- Job: the standing iron core of a two-pole, 230 V, 50 Hz fan motor whose rotor turns round the outside.
- Rotor: bore 68.6 mm, iron 30 mm long; the air gap is to be 0.3 mm a side.
- Support: a steel tube, 14.02 mm across, pressed through the middle. It takes 0.4 N m.
- Windings: two, a quarter turn apart. Each sends 2,560 copper wires of 0.265 mm through the core, laid in from outside. Copper may fill half of the lined room at most.
- Lining: up to 1.16 mm of plastic on the walls, plus a 0.5 mm wedge over the wires. At the openings it is 0.9 mm a side, and 1.6 mm must stay free for the wire.
- Flux: 0.89 mWb a pole.
- 50,000 a year.

Alternating flux calls for thin sheet, so the core is a 30 mm stack of stamped 0.5 mm M400-50A laminations, interlocked. The outside, 68 mm, and the 14 mm bore are ground in one holding, because a 0.3 mm gap forgives little run-out.

Sixteen slots give each winding eight, with 320 wires in each. A slot runs from radius 18.5 to 32 mm. Lined and wedged, it leaves about 42 mm² for 17.7 mm² of copper, a fill of 0.42. The mouth is 3.4 mm: 1.6 for the wire and 0.9 of lining on each side.

The teeth are parallel and 3.6 mm wide. Eight of them share a pole, so the peak is 0.89 mWb / (8 x 3.6 x 30 mm²) x π/2 = 1.6 T. The small bore leaves 11.5 mm of yoke, which carries half the flux at 1.3 T.

The model, in build123d:

```python
"""Stator stack."""

from functools import cache
from math import cos, radians, tan
from build123d import *

STACK_L = 30
STATOR_D = 68
SLOTS, SLOT_ROOT, SLOT_TOP, SLOT_MOUTH, TOOTH_W = 16, 18.5, 32, 3.4, 3.6
BUSHING_D = 14


def slot_outline(inset=0.0, mouth=0.0):
    """A stator slot along +x between parallel teeth, less inset all round; with a mouth of that width if given."""
    half = radians(180 / SLOTS)
    side = [(x, x * tan(half) - (TOOTH_W / 2 + inset) / cos(half)) for x in (SLOT_ROOT + inset, SLOT_TOP - inset)]
    if mouth:
        side += [(SLOT_TOP - inset, mouth / 2), (STATOR_D / 2 + 1, mouth / 2)]
    return [(x, -y) for x, y in side] + side[::-1]


@cache
def make_stator_stack(stock=0.0):
    """Laminations with slots that open outward; stock: what is left on the rounds for grinding."""
    with BuildPart() as stack:
        with BuildSketch():
            Circle(STATOR_D / 2 + stock)
            Circle(BUSHING_D / 2 - stock, mode=Mode.SUBTRACT)
            with PolarLocations(0, SLOTS, 180 / SLOTS):
                Polygon(*slot_outline(mouth=SLOT_MOUTH), align=None, mode=Mode.SUBTRACT)
        extrude(amount=STACK_L)
    return stack.part


result = make_stator_stack()
```
